- The fixed disc of a winch's load brake: a screw thread clamps a ratchet wheel against it through a friction lining.
- Shaft: 22.07 mm seat, 4.9 mm long at full diameter, ending at a 25.4 mm shoulder. The disc must never turn or move on it.
- Lining: a moulded ring, 68 mm outside, 44 mm inside, 2 mm thick, bonded to the face away from the shoulder.
- Thrust: up to 4.5 kN towards the shoulder, if the lining has got oily. Torque: up to 23 Nm.
- Room: 50 mm radius to the nearest fixed part; 11 mm along the shaft between the lining and a side plate.
- The lining must bear evenly all round.
- Runs dry; 300 a year.

No key or weld: a key would weaken such a short seat, and welding would warp the face. I press the disc on. With a 22 mm bore the fit is 0.07 mm tight, which presses at about 300 MPa and holds some 130 Nm, over five times the torque.

That fit decides the material. The stress at the bore comes to about 580 MPa, which would make mild steel yield and let go, so the disc is tempered 42CrMo4.

It is laser cut from 6.35 mm plate, the bore is reamed, and both faces are ground down to 6 mm so that the lining bears evenly and the back sits square on the shoulder. The outside is 68 mm, the same as the lining. The thrust goes straight into the shoulder, at about 36 MPa. Zinc plating keeps off rust without oil.

CAD program (CadQuery, mm):

```python
"""Collar."""

import cadquery as cq

COLLAR_BORE = 22
COLLAR_T = 6
BRAKE_D = 68

result = (
    cq.Workplane("XY")
    .circle(BRAKE_D / 2)
    .circle(COLLAR_BORE / 2)
    .extrude(COLLAR_T)
)
```
